This is the moving half of the height adjustment on a laser engraver's head. Heights are above the desk, with the head at its reference setting; depths are from the head's flat back.

- The head is fixed by M3 screws at heights 62 and 90, on the centreline.
- The fixed guide spans heights 77 to 152, its front face 0.5 mm behind the head. Its groove has a 20.4 mm mouth, widens at 45° to 25.4 mm, then runs straight to a floor 6.2 mm deep.
- In the guide's back wall a 7 mm wide notch, open at the top, ends at height 142.25.
- Two M3 thumbscrews press on one side at heights 98 and 116, depth 4.5 mm, with about 100 N each.

From the reference the head moves 10 mm down and 30 mm up, stopped at both ends, and must lift out upward once a stop is removed. Someone may push the head down with 20 N. Quantity: 20,000 a year.

A constant dovetail section suits extrusion: aluminium 6063, sawn to 120 mm, drilled, tapped and anodised against wear.

The section is 25 mm wide with a 20 mm neck and 6 mm deep, which leaves 0.2 mm of play at each side and at the floor of the groove. Behind the 45° flanks the sides run straight for 3 mm, so the thumbscrews meet a flat face and not a slope.

The back runs 0.2 mm from the groove's floor, so the two head screws are countersunk.

Two M3 cap screws, with 5.5 mm heads, are the stops. The upper one, at height 155, lands in the notch after 10 mm down. The lower one, at 44, meets the guide's lower end after 30.25 mm up. With the lower one out, the slide lifts free. These two places set the length. At the lowest setting 73 mm of the slide is still in the guide, and both thumbscrews bear on it at every height.

The part in OpenSCAD (millimetres):

```openscad
// Slide.

$fn = 96;
eps = 0.01;

SLIDE_W = 25;
SLIDE_NECK = 20;
SLIDE_T = 6;
SLIDE_PROUD = 0.5;
SLIDE_Z = 40;
SLIDE_L = 120;
SLIDE_LAND = SLIDE_T - SLIDE_PROUD - (SLIDE_W - SLIDE_NECK) / 2;
SLIDE_SCREW_ZS = [62, 90];
SLIDE_SCREW_D = 3.4;
SLIDE_SINK = 7;
SLIDE_STOP_ZS = [155, 44];
SLIDE_STOP_D = 3;

// An outline from its right half.
function mirrored(half) = concat(
    half,
    [for (i = [len(half) - 1 : -1 : 0]) [-half[i][0], half[i][1]]]
);

module slide_section() {
    neck = SLIDE_NECK / 2;
    wide = SLIDE_W / 2;
    polygon(mirrored([
        [neck, 0],
        [neck, SLIDE_PROUD],
        [wide, SLIDE_T - SLIDE_LAND],
        [wide, SLIDE_T]
    ]));
}

// Through hole, drilled from the wide face towards -y.
module hole(d) {
    translate([0, SLIDE_T + eps, 0])
        rotate([90, 0, 0])
            cylinder(h = SLIDE_T + 2 * eps, d = d);
}

// Through hole with a 90 degree countersink in the wide face.
module csk_hole(d, sink) {
    hole(d);
    translate([0, SLIDE_T + eps, 0])
        rotate([90, 0, 0])
            cylinder(h = sink / 2 + eps, r1 = sink / 2 + eps, r2 = 0);
}

difference() {
    translate([0, 0, SLIDE_Z])
        linear_extrude(SLIDE_L)
            slide_section();

    for (z = SLIDE_SCREW_ZS)
        translate([0, 0, z])
            csk_hole(SLIDE_SCREW_D, SLIDE_SINK);

    for (z = SLIDE_STOP_ZS)
        translate([0, 0, z])
            hole(SLIDE_STOP_D);
}
```
